Each side of a small combat robot has a guard of painted 2 mm aluminium sheet. Its lower edge is exposed to opponents, and to hands when the robot is lifted. It needs a soft cover.

- Datum: the lower edge, straight and level, 140 mm between its corners.
- The corners are rounded to 3 mm.
- The lowest screw head on the guard begins 15 mm above the edge.
- The robot's width limit leaves 4 mm outside the guard's outer face.
- The cover must stay on through knocks and scrapes, indoors.
- There is no budget for a die or mould: the robot is a one-off, with two covers a year.

Two short covers don't justify any tooling, so this is a U profile in PVC, sawn to 140 mm and glued on. PVC is softer than the painted edge and takes scrapes.

The slot is 2.2 mm wide for the 2 mm sheet, which leaves 0.1 mm on each side for paint and glue. The legs reach 7.5 mm up the guard, half way to the lowest screw head. Together they give 2 x 7.5 x 140 = 2,100 mm2 to glue.

Walls of 1.5 mm make the profile 5.2 mm wide and 9 mm high. It stands 1.6 mm outside the guard, well within the 4 mm allowed. The outer corners are bevelled by 0.75 mm, so that they don't catch.

The part in CadQuery (millimetres):

```python
"""Edge trim."""

import cadquery as cq

GUARD_T = 2
GUARD_OUTLINE = ((148, 77), (186, 43), (326, 43), (378, 77), (368, 83), (262, 82), (222, 88), (164, 88))
TRIM_H, TRIM_WALL, TRIM_GAP = 9, 1.5, 0.1
TRIM_LENGTH = GUARD_OUTLINE[2][0] - GUARD_OUTLINE[1][0]


def trim_section():
    """A U over the guard's lower edge, which lies on y = 0."""
    half, slot = GUARD_T / 2 + TRIM_GAP + TRIM_WALL, GUARD_T / 2 + TRIM_GAP
    top, nick = TRIM_H - TRIM_WALL, TRIM_WALL / 2
    right = [(half - nick, -TRIM_WALL), (half, nick - TRIM_WALL), (half, top - nick), (half - nick, top), (slot, top), (slot, 0)]
    return right + [(-x, y) for x, y in reversed(right)]


trim = cq.Workplane("XY").polyline(trim_section()).close().extrude(TRIM_LENGTH)

result = trim
```
